- Covers the memory card slot and reset hole on top of a robot's camera face. Opened by fingernail, and it must not get lost.
- Datum: centre of the face's ball, radius 42; x to the robot's left, z forward, seen from above, mm.
- Recess in the ball: 22.6 × 13.3, corners 2.8, 1 deep, centred on x 0, z 19.85.
- Two holes of 1.8 through the 1 mm that the recess leaves of the 2 mm wall, at (−9.2, 23.4) and (9.2, 15.5).
- A slot 2.6 × 1.8 at (8.5, 23.4) leads inside, through a pad whose flat inner face is 29.9 above the centre.
- The head's shell passes over the ball with a gap of 1 as the face tilts. Its rim is clear of the flap only when the face is tilted more than 7° down; it goes to 10°.
- Household dust; opened perhaps weekly. 50,000 a year.

The flap has to bend, grip its holes and squeeze through a slot, so I mould it in TPE, with pegs and tether in one piece.

It measures 22 × 12.7, which leaves 0.3 mm all round. At 1.2 thick it stands 0.2 proud of the ball and keeps 0.8 under the passing shell.

Two 2.1 mm pegs press into the 1.8 mm holes and hold it shut from opposite corners. Their tips narrow to 1.5 to find the holes.

The tether's stem is 2.4 × 1.6 and slides freely. Its head is 4.2 wide: pointed for pushing in, square at the back so that it catches on the pad. About 3 mm of free length lets the flap lift off its pegs and swing aside.

A scoop 0.5 deep gives the nail an edge, and two grooves in line with the sides of the tether's stem thin the flap to 0.7 so that it bends there. A small side core forms the back of the tether's head.

The model, in FreeCAD:

```python
"""Card flap."""

import FreeCAD as App
import Part
from FreeCAD import Vector
from math import sqrt

WALL = 2  # outer shells
HEAD_R = 45
FACE_R = 42
FLAP_W, FLAP_FROM, FLAP_TO, FLAP_CORNER, FLAP_T, FLAP_SINK = 22, 13.5, 26.2, 2.5, 1.2, 1
SCOOP_AT, SCOOP_SIZE, HINGE_XS, HINGE_SIZE, FLAP_RELIEF = (-3.8, 19), (11.4, 5), (7.4, 9.7), (1, 7), 0.5
FLAP_PEGS, FLAP_PEG_D, FLAP_PEG_SQUEEZE = [(-9.2, 23.4), (9.2, 15.5)], 2.1, 0.3  # they hold the flap shut
TETHER_AT, TETHER_STEM, TETHER_PAD_Y, TETHER_FREE = (8.5, 23.4), (2.4, 1.6), 30, 3
TETHER_HEAD_W, TETHER_LAND, TETHER_HEAD_L = 4.2, 1.6, 4  # square at the back, and pointed for fitting

Y_DIR = Vector(0, 1, 0)


def both_sides(half):
    """A closed outline from the points of its +x half."""
    return [*half, *[(-x, y) for x, y in reversed(half)]]


def face_ball(radius):
    # poles on the x axis and seam at -z, clear of the flap
    return Part.makeSphere(radius).rotated(Vector(0, 0, 0), Y_DIR, 90)


def from_above(outline, radius):
    """The prism over an outline in x and z, from the ball of that radius outward."""
    return outline.extrude(Y_DIR * (HEAD_R + 5)).cut(face_ball(radius))


def joined_arcs(*arcs):
    """The face inside arcs joined by straight lines, each arc from three (x, z) points."""
    arcs = [Part.Arc(*[Vector(x, 0, z) for x, z in points]) for points in arcs]
    edges = []
    for arc, following in zip(arcs, arcs[1:] + arcs[:1]):
        edges += [arc.toShape(), Part.makeLine(arc.EndPoint, following.StartPoint)]
    return Part.Face(Part.Wire(edges))


def flap_outline():
    x, r = FLAP_W / 2, FLAP_CORNER
    c = r * (1 - sqrt(0.5))
    return joined_arcs(
        [(x - r, FLAP_TO), (x - c, FLAP_TO - c), (x, FLAP_TO - r)],
        [(x, FLAP_FROM + r), (x - c, FLAP_FROM + c), (x - r, FLAP_FROM)],
        [(-x + r, FLAP_FROM), (-x + c, FLAP_FROM + c), (-x, FLAP_FROM + r)],
        [(-x, FLAP_TO - r), (-x + c, FLAP_TO - c), (-x + r, FLAP_TO)],
    )


def scoop_outline():
    x, z = SCOOP_AT
    ellipse = Part.Ellipse(Vector(x + SCOOP_SIZE[0] / 2, 0, z), Vector(x, 0, z + SCOOP_SIZE[1] / 2), Vector(x, 0, z))
    return Part.Face(Part.Wire([ellipse.toShape()]))


def hinge_outline(x):
    z, r = SCOOP_AT[1] + 2, HINGE_SIZE[0] / 2
    h = HINGE_SIZE[1] / 2 - r
    return joined_arcs(
        [(x - r, z + h), (x, z + h + r), (x + r, z + h)],
        [(x + r, z - h), (x, z - h - r), (x - r, z - h)],
    )


def make_card_flap():
    floor, top = FACE_R - FLAP_SINK, FACE_R - FLAP_SINK + FLAP_T
    (x, z), (stem_w, stem_t), back = TETHER_AT, TETHER_STEM, TETHER_PAD_Y - TETHER_FREE
    flap = from_above(flap_outline(), floor)

    for peg_x, peg_z in FLAP_PEGS:
        tip = sqrt((FACE_R - WALL) ** 2 - peg_x ** 2 - peg_z ** 2) - 1
        r = FLAP_PEG_D / 2
        shank = Part.makeCylinder(r, FACE_R - tip - 0.6, Vector(peg_x, tip + 0.6, peg_z), Y_DIR)
        point = Part.makeCone(r - FLAP_PEG_SQUEEZE, r, 0.6, Vector(peg_x, tip, peg_z), Y_DIR)
        flap = flap.fuse(shank.fuse(point))

    # tether
    outline = both_sides([
        (stem_t / 2, back - TETHER_HEAD_L),
        (TETHER_HEAD_W / 2, back - TETHER_LAND),
        (TETHER_HEAD_W / 2, back),
        (stem_w / 2, back),
        (stem_w / 2, FACE_R),
    ])
    points = [Vector(x + px, py, z - stem_t / 2) for px, py in outline]
    tether = Part.Face(Part.makePolygon(points + points[:1])).extrude(Vector(0, 0, stem_t))
    flap = flap.fuse(tether)

    flap = flap.common(face_ball(top))
    for relief in [scoop_outline(), *[hinge_outline(hinge_x) for hinge_x in HINGE_XS]]:
        flap = flap.cut(from_above(relief, top - FLAP_RELIEF))
    return flap.removeSplitter()


result = make_card_flap()
Part.show(result)
```
